The drive to a robot's tool flange enters the wrist through a slim shaft, inside a hollow shaft of 13 mm bore. All distances run back from the wrist's tilt axis. A mitre gear, bored 10 mm with a keyway for a 3 mm key, has its back at 24.5 mm, with a 0.5 mm shim behind it up to 25 mm, and is pushed backward by its teeth; its shimmed place must hold. Needle rollers of 10 mm bore sit from 27 to 41 mm. A ball bearing of 10 x 15 x 4 mm, from 357.5 to 361.5 mm, locates the shaft. A sleeve with 18 internal involute teeth of module 0.5 joins it to the arm's drive from 374 to 388 mm. It turns at up to 3,700 rpm with 2 Nm at peak, in grease. Make 900 a year.

Rollers and bearing both ask for 10 mm, so the quill is one plain 10 mm bar, 378 mm long and ground from end to end. The weakest place is the 7.6 mm neck where the hob runs out behind the teeth. There 2 Nm gives 16 x 2,000 / (π x 7.6³) = 23 MPa, so a solid bar has plenty in hand.

Whirling is the other risk. Between ball bearing and rollers it spans about 325 mm, which puts its critical speed near 11,500 rpm, three times what it runs at.

Snap rings do all the locating: one on each side of the ball bearing, and one behind the mitre gear that takes its backward thrust through the shim. They need only shallow grooves of 9.6 mm, where shoulders would need a thicker bar.

The rollers run directly on the surface, so I use 16MnCr5, turned, milled for the key, hobbed, case-hardened and ground.

The part in build123d (millimetres):

```python
"""A6 quill. z runs forward, toward the tool; the wrist's tilt axis lies at z = 860 (FOREARM)."""

import math
from collections import namedtuple
from build123d import *

FOREARM = 860
KEY_W, KEY_L, KEY_SUNK = 3, 10, 1.8  # DIN 6885 A
KEY_SUNK_IN_TUBE = 1.2  # the thin hollow shafts take the same key, 40 MPa at peak; their hubs are ordered bored and slotted for it
PRESS = 0.02
MODULE = 2
BACKLASH = 0.06
Mitre = namedtuple("Mitre", "module teeth face bore hub back collar")
SMALL_MITRE = Mitre(1.25, 20, 5.5, 10, 20, 25, 13)
SPLINE_MODULE, SPLINE_PLAY, SPLINE_NOSE, RUN_OUT = 0.5, 0.03, 2.5, 8  # the play comes off shaft and sleeve each
LOCATING_BEARING = {20: (20, 32, 7), 10: (10, 15, 4)}  # a 6804 and two 6700
Snap = namedtuple("Snap", "groove wide thick")
SHAFT_RING, BORE_RING, GROOVE_PLAY, BEARING_SUNK = {20: Snap(19.2, 1.75, 1.2), 10: Snap(9.6, 1, 0.8)}, Snap(15.4, 1.3, 1), 0.1, 2.5  # SW 20, SW 10 and SB 15
LOCATING_SEAT = (LOCATING_BEARING[10][1], BEARING_SUNK + LOCATING_BEARING[10][2])
Shaft = namedtuple("Shaft", "d stock bore start end keys fits cups unground spline bearing", defaults=((0, 0), (), (), 0, None))  # spline: its length, negative at the rear end
BEND_QUILL = Shaft(20, 21, 13, 496, 833, (826,), (0, PRESS / 2), (0, 14), (534, 785), spline=-20)
TURN_QUILL = Shaft(10, 10.5, 0, 472, 850, (842.5,), spline=-14, bearing=BEND_QUILL.start + BEARING_SUNK)
HERE = Location()
SIDE = Plane.YZ.location
FRONT = Plane.XZ.location
CUT = Mode.SUBTRACT


def up(z):
    return Pos(0, 0, z)


def polar(r, angle):
    return r * math.cos(math.radians(angle)), r * math.sin(math.radians(angle))


def closed(arcs):
    """A face bounded by these arcs (start, middle, end) or points, joined by straight lines."""
    edges = []
    for this, following in zip(arcs, arcs[1:] + arcs[:1]):
        if len(this) == 3:
            edges.append(Edge.make_three_point_arc(*this))
        if (Vector(this[-1]) - Vector(following[0])).length > 1e-6:
            edges.append(Edge.make_line(this[-1], following[0]))
    return Face(Wire(edges))


def outline(points):
    """A polygon; a third number rounds that corner."""
    arcs = []
    for before, (x, y, *r), after in zip(points[-1:] + points[:-1], points, points[1:] + points[:1]):
        p = Vector(x, y)
        a, b = (Vector(*before[:2]) - p).normalized(), (Vector(*after[:2]) - p).normalized()
        half = math.radians(a.get_angle(b)) / 2
        arcs.append([p + a * (r[0] / math.tan(half)), p + (a + b).normalized() * (r[0] / math.sin(half) - r[0]), p + b * (r[0] / math.tan(half))] if r else [p])
    return closed(arcs)


def wrapped(circles, grow=0):
    """The outline of a band led anticlockwise round circles (x, y, r); a negative r is a hollow."""
    ways = [math.degrees(math.atan2(b[1] - a[1], b[0] - a[0]) - math.acos((a[2] - b[2]) / math.dist(a[:2], b[:2]))) for a, b in zip(circles, circles[1:] + circles[:1])]
    arcs = []
    for (x, y, r), start, end in zip(circles, ways[-1:] + ways[:-1], ways):
        sweep = (end - start) % 360 - 360 * (r < 0)
        arcs.append([Vector(x, y) + Vector(polar(r + grow, start + sweep * t)) for t in (0, 0.5, 1)])
    return closed(arcs)


def half_tooth(module, teeth, r, backlash):
    """Half the angle that a 20 degree involute tooth takes up at radius r."""
    involute, pressure = lambda a: math.tan(a) - a, math.radians(20)
    base = module * teeth / 2 * math.cos(pressure)
    return math.degrees(math.pi / 2 / teeth - backlash / (module * teeth) + involute(pressure) - involute(math.acos(min(base / r, 1))))


def spur(teeth, module=MODULE, backlash=BACKLASH, heights=(-1.25, 1)):
    root, tip = (module * (teeth / 2 + h) for h in heights)
    foot = max(root, module * teeth / 2 * math.cos(math.radians(20)))
    flank = [(r, half_tooth(module, teeth, r, backlash)) for r in (foot, (foot + tip) / 2, tip)]
    arcs = []
    for k in range(teeth):
        for side in (-1, 1):
            arc = [polar(r, 360 * k / teeth + side * half) for r, half in flank][::-side]
            arcs += ([[polar(root, 360 * k / teeth + side * flank[0][1])]] * (foot > root) + [arc])[::-side]
    return closed(arcs)


def prism(sketch, z0, z1, on=HERE, mode=Mode.ADD):
    sketch = outline(sketch) if isinstance(sketch, list) else sketch
    extrude(on * up(z0) * sketch, z1 - z0, dir=on.z_axis.direction, mode=mode)


def disc(d, z0, z1, on=HERE, mode=Mode.ADD):
    prism(Face(Wire.make_circle(d / 2)), z0, z1, on, mode)


def turned(profile, on=HERE, mode=Mode.ADD):
    """Revolves a profile of (radius, z) about the frame's z."""
    revolve(on * FRONT * (outline(profile) if isinstance(profile, list) else profile), on.z_axis, mode=mode)


def key_sunk(d):
    return KEY_SUNK_IN_TUBE if d > 12 else KEY_SUNK


def key_shape(width=KEY_W, length=KEY_L):
    return wrapped([(0, (width - length) / 2, width / 2), (0, (length - width) / 2, width / 2)])


def key_seat(d, z):
    prism(key_shape(), d / 2 - key_sunk(d), d, up(z) * SIDE, CUT)


def cup_seats(shaft):
    """Mouth and floor of the bores for the needle bearings."""
    return [(mouth, mouth + way * deep) for mouth, way, deep in zip((shaft.start, shaft.end), (1, -1), shaft.cups) if deep]


def spline_teeth(shaft):
    return round(shaft.d / SPLINE_MODULE) - 2


def neck_d(shaft):
    return shaft.d - 4.8 * SPLINE_MODULE


def from_tip(shaft, length):
    """The place that lies this far in from a shaft's splined end."""
    return shaft.end - length if shaft.spline > 0 else shaft.start + length


def neck(shaft):
    """From and to of the room behind the teeth, in which the hob runs out."""
    return from_tip(shaft, abs(shaft.spline)), from_tip(shaft, abs(shaft.spline) + RUN_OUT)


def snap_faces(shaft):
    """For each snap ring on a shaft, the face that it holds and the side of that face on which it lies."""
    faces = [(shaft.bearing, -1), (shaft.bearing + LOCATING_BEARING[shaft.d][2], 1)] if shaft.bearing else []
    return faces + [(FOREARM - SMALL_MITRE.back, -1)] * (shaft is TURN_QUILL)


def bore_snap_face(shaft):
    return from_tip(shaft, BEARING_SUNK), 1 if shaft.spline > 0 else -1


def snap_groove(ring, z, side):
    return sorted((z - side * GROOVE_PLAY, z + side * ring.thick))


shaft = TURN_QUILL

rear, front = ((shaft.d + fit) / 2 for fit in shaft.fits)
middle = [(rear, shaft.unground[0]), *[(shaft.stock / 2, z) for z in shaft.unground], (front, shaft.unground[1])] if shaft.unground else []
grooves = [(SHAFT_RING[shaft.d].groove, *snap_groove(SHAFT_RING[shaft.d], *face)) for face in snap_faces(shaft)]
with BuildPart() as part:
    turned([(shaft.bore / 2, shaft.start), (rear - 0.3, shaft.start), (rear, shaft.start + 0.3), *middle, (front, shaft.end - 0.3), (front - 0.3, shaft.end), (shaft.bore / 2, shaft.end)])
    for d, z0, z1 in grooves + [(neck_d(shaft), *neck(shaft))] * bool(shaft.spline):
        turned([(d / 2, z0), (shaft.d, z0), (shaft.d, z1), (d / 2, z1)], mode=CUT)
    if shaft.spline:
        tip, nose = from_tip(shaft, 0), from_tip(shaft, SPLINE_NOSE)
        turned([(neck_d(shaft) / 2, tip), (shaft.d, tip), (shaft.d, nose), (shaft.d / 2, nose)], mode=CUT)
        prism(Face(Wire.make_circle(shaft.d)) - spur(spline_teeth(shaft), SPLINE_MODULE, SPLINE_PLAY, (-1.25, 1.1)), *sorted((tip, neck(shaft)[0])), mode=CUT)
    if shaft.spline and shaft.bore:
        disc(LOCATING_SEAT[0], *sorted((tip, from_tip(shaft, LOCATING_SEAT[1]))), mode=CUT)
        disc(BORE_RING.groove, *snap_groove(BORE_RING, *bore_snap_face(shaft)), mode=CUT)
    for ends in cup_seats(shaft):
        disc(shaft.bore + 1, *sorted(ends), mode=CUT)
    for z in shaft.keys:
        key_seat(shaft.d, z)

result = part.part
```
